A tape feeder is a stack of thin laminate walls with a tape lane between each pair. These spacers hold two walls apart and in line.
- The walls are 1.2 mm thick and must stand 8.4 mm apart, with 3.0 mm holes for the spacer's ends.
- Spacers of neighbouring lanes meet in the same hole, one from each side.
- An M2 screw runs along the axis through the spacers and clamps the stack.
- Plastic parts with 4.0 or 4.2 mm bores are dropped over the spacers before the next wall goes on.
- Sideways load where the feeder is wedged on its bar: up to 71 N, on the spacer over which the latch levers.
- Assembled by hand, lane by lane, on a flat board.
- 4,200 a year.

The length between the shoulders sets the lane's width, so that is the dimension to hold: 8.4 mm. A spigot at each end centres the wall. It is 0.5 mm long, so two spigots fill 1.0 mm of a 1.2 mm wall and never touch, and the screw clamps on the shoulders. At 2.94 mm across it drops into the 3.0 mm hole by hand.

The body is 3.9 mm, which slips into the 4.0 mm bores and leaves a shoulder around the hole. The bore is 2.1 mm for the M2 screw.

Under 71 N spread over its length, the tube is bent with 75 N mm, about 14 MPa.

At 4,200 a year it should come off a bar lathe complete. Free-cutting brass turns, drills and parts cleanly, and tumbling takes the burrs off.

The part in FreeCAD (millimetres):

```python
"""Lane spacer."""

import FreeCAD as App
import Part
from FreeCAD import Vector

LANE_GAP = 8.4


def turned(*profile):
    """Revolves a half section (radius, z) about the z axis."""
    points = [Vector(r, 0, z) for r, z in profile]
    face = Part.Face(Part.makePolygon(points + points[:1]))
    return face.revolve(Vector(0, 0, 0), Vector(0, 0, 1), 360)


TIE_D = 3.9
TIE_BORE = 2.1
TIE_HOLE = 3
SPIGOT = 0.5
SPIGOT_PLAY = 0.06


def pillar_profile(d, hole):
    """The outside of the spacer, from the top: a spigot at each end stands in a wall's hole."""
    r, shoulder = (hole - SPIGOT_PLAY) / 2, LANE_GAP / 2
    end = [(r - 0.1, shoulder + SPIGOT), (r, shoulder + SPIGOT - 0.1), (r, shoulder), (d / 2 - 0.15, shoulder), (d / 2, shoulder - 0.15)]
    return [*end, *[(r, -z) for r, z in reversed(end)]]


d = TIE_D
hole = TIE_HOLE
inside = TIE_BORE

result = turned((inside / 2, LANE_GAP / 2 + SPIGOT), *pillar_profile(d, hole), (inside / 2, -LANE_GAP / 2 - SPIGOT))
Part.show(result)
```
